Rubber tracks on a stair climber run on toothed aluminium wheels. Each wheel has a fixed rim on its inboard side only, so that the track can be slid on from outside. This part closes the outboard side.

Requirements, with radii from the wheel's axis:
- The belt's inner face runs at 60.5 mm and its back at 67.5 mm. Stair noses bear on the back, so nothing may reach it.
- The belt's cogs reach inward to 55 mm.
- The wheel's outer face is flat from 42 mm to the tooth roots at 54.5 mm. Inside 42 mm lies a recess that must stay open for the hub's fasteners.
- Four M5 threads in that face lie on a 97 mm circle, equally spaced.
- The belt may push outward with 200 N anywhere on the rim.
- It must come off with hand tools to change a track.
- Four per machine, 600 a year.

A flat ring does the whole job, so it is laser-cut from 3 mm aluminium sheet with no further forming.

The outside diameter is 128 mm. At 64 mm radius it covers the ends of the cogs and stands 3.5 mm up the belt's edge, and it still stays 3.5 mm below the belt's back, clear of the stair. The 84 mm bore matches the wheel's recess and leaves the hub open.

Four 5.5 mm holes on the 97 mm circle clear the M5 screws. They lie wholly within the wheel's flat face.

The worst push is midway between two screws, 69 mm apart. The ring is 22 mm wide there, so bending gives 200 × 69 / 8 / 33 = 52 MPa. With the twist from the load's overhang it comes to about 100 MPa, and to about 130 across a screw hole, still below the sheet's yield of roughly 190.

The model, in FreeCAD:

```python
"""Wheel flange."""

import math

import FreeCAD as App
import Part
from FreeCAD import Vector

CLEAR = {3: 3.4, 4: 4.5, 5: 5.5, 6: 6.6, 8: 9, 10: 11, 12: 13}  # clearance holes, ISO 273
FLANGE_D, FLANGE_T, FLANGE_BORE, FLANGE_PCD, FLANGE_START = 128, 3, 84, 97, 45

flange = Part.makeCylinder(FLANGE_D / 2, FLANGE_T)
flange = flange.cut(Part.makeCylinder(FLANGE_BORE / 2, FLANGE_T))
for i in range(4):
    a = math.radians(FLANGE_START + i * 90)
    pos = Vector(FLANGE_PCD / 2 * math.cos(a), FLANGE_PCD / 2 * math.sin(a), 0)
    flange = flange.cut(Part.makeCylinder(CLEAR[5] / 2, FLANGE_T, pos))

result = flange
Part.show(result)
```
